A drone's battery tube has a 53.6 mm bore and holds two packs of cells with a circuit board between them. Design what carries the board and keeps the packs apart. Measure from the tube's axis and the board's middle.

- The packs' plastic holders, 53.2 mm across, are glued to it at 26 mm each way.
- The board is 46 x 50 x 1.6 mm and lies level, underside 6 mm below the axis. It has four 2.7 mm holes at 19.5 mm along and 20.5 mm across.
- Cables run lengthwise past both ends: 3.4 mm leads on the axis and 12 mm below it, 2.6 mm leads 22 mm above it, and thin wires 20 to 22 mm to one side.
- With the tube stood on end, one pack rests on it with 3.6 N.
- The whole train slides into the tube from one end.
- 100 a year.

Two end discs joined by two rails do the job and leave the board open from above for soldering. It is printed in ASA, standing on one end.

The discs are 53.2 mm across, to slide in the bore, and 2.6 mm thick. A 30.8 mm square opening passes the two thick leads. The rim has four 11 mm notches, one on each side; two of them pass the other cables.

The rails are 7.5 x 4.5 mm and lie low, under the board's two lengthwise edges. Their outer corners stay just inside the bore. Four 4.8 mm bosses lift the board to its height, with 1.8 mm holes for 2.2 mm tapping screws, so no inserts are needed.

The rails sit about 11 mm off the axis, so a pack's 3.6 N also bends them. That comes to about 1 MPa at the screw holes, which printed layers carry easily.

The model, in CadQuery:

```python
"""Board cage."""

import cadquery as cq


def four(x, y):
    return [(-x, -y), (x, -y), (x, y), (-x, y)]


TUBE_BORE = 53.6
BUS_W = 30
PACK_X = 26
HOLDER_D = TUBE_BORE - 0.4
NOTCH_AT = 23.5
NOTCH_D = 11
BMS_Z = -6
BMS_HOLES = four(19.5, 20.5)
CAGE_T = 2.6


def holder(x, opening=BUS_W + 0.8):
    """Fits the tube, with four cable ways."""
    plane = cq.Workplane("YZ", origin=(x, 0, 0))
    notches = plane.polarArray(NOTCH_AT, 0, 360, 4).circle(NOTCH_D / 2).extrude(CAGE_T, combine=False)
    window = plane.rect(opening, opening).extrude(CAGE_T).edges("|X").fillet(5)
    return plane.circle(HOLDER_D / 2).extrude(CAGE_T).cut(notches).edges("|X").fillet(1).cut(window)


rail_in = BUS_W / 2 + 0.5
rail_out = BMS_HOLES[2][1] + 2.5
rail_y = (rail_in + rail_out) / 2

rails = (
    cq.Workplane("XY", origin=(0, 0, BMS_Z - 7))
    .pushPoints([(0, -rail_y), (0, rail_y)])
    .rect(2 * (PACK_X - 1), rail_out - rail_in)
    .extrude(4.5)
)
bms = cq.Workplane("XY", origin=(0, 0, BMS_Z)).pushPoints(BMS_HOLES)

result = (
    holder(-PACK_X)
    .union(holder(PACK_X - CAGE_T))
    .union(rails)
    .union(bms.circle(4.8 / 2).extrude(-4))
    .cut(bms.circle(1.8 / 2).extrude(-7))
)
```
